A plasma cutting table has a sheet-metal skirt along each side. This part joins the skirt's lower edge to the welded steel frame.

- The frame's outer face is vertical and flat from 213 to 297 mm above the floor.
- The skirt's lower flange has its upper face at 218.5 mm. The skirt wall's inner face stands 35 mm out from the frame.
- The flange is 3220 mm long, centred on the frame's middle leg, which stands 222 mm forward of the middle of the table's side.
- Nine M5 x 8 screws come up through the flange, 15 mm out from the frame. They stand in three groups centred at -1097.3, 0 and +1097.3 mm, each with screws at -420, 0 and +420 mm. Their heads bear at 217 mm.
- Nobody can reach a nut behind the skirt.
- The skirt weighs 18 kg and gets kicked.
- 400 a year.

The part needs one face to weld to the frame and one for the flange to bear on. A length of 30 x 30 x 5 mm angle in S235 has both, and only needs sawing.

The 5 mm leg gives an M5 screw about six threads, so no nuts are needed. At 30 mm wide it stops 5 mm short of the skirt wall and puts the screw row in its middle. The length of 3216 mm ends 2 mm inside the flange at each end.

Welding over three metres pulls the angle, so the nine holes are drilled and tapped on the finished frame.

The part in FreeCAD (millimetres):

```python
"""Skirt batten. x runs from the table's middle, so the frame's outer face is at x = 890; y from the middle leg, z from the floor."""

import FreeCAD as App
import Part
from FreeCAD import Vector

UP = Vector(0, 0, 1)
REAR = Vector(0, 1, 0)


def row(count, pitch, middle=0):
    return [middle + (k - (count - 1) / 2) * pitch for k in range(count)]


SKIN = 1.52
LEG = 100
LEG_X = 840
LEG_YS = (76, 1678, 3280)
OUTER_X = LEG_X + LEG / 2
SKIRT_Z = 217
SKIRT_Y = 32
SKIRT_TAB = 36
BATTEN = 30
BATTEN_T = 5
SKIRT_L = 2 * (LEG_YS[1] - SKIRT_Y) / 3  # three lengths, TIG stitched, filled and ground flush
SKIRT_SCREW_D = 5


def angle_section(leg, t):
    """An angle's section in x and z, with its heel at the origin."""
    points = [(0, 0), (leg, 0), (leg, t), (t, t), (t, leg), (0, leg), (0, 0)]
    return Part.Face(Part.makePolygon([Vector(x, 0, z) for x, z in points]))


length = 3 * SKIRT_L - 2 * SKIRT_TAB - 4
section = angle_section(BATTEN, BATTEN_T).translated(Vector(OUTER_X, -length / 2, SKIRT_Z + SKIN))
batten = section.extrude(REAR * length)

# The skirt's screws, tapped right through the flat leg
holes = [
    Part.makeCylinder(SKIRT_SCREW_D / 2, BATTEN, Vector(OUTER_X + BATTEN / 2, middle + y, SKIRT_Z), UP)
    for middle in row(3, SKIRT_L)
    for y in row(3, 420)
]

result = batten.cut(holes)
Part.show(result)
```
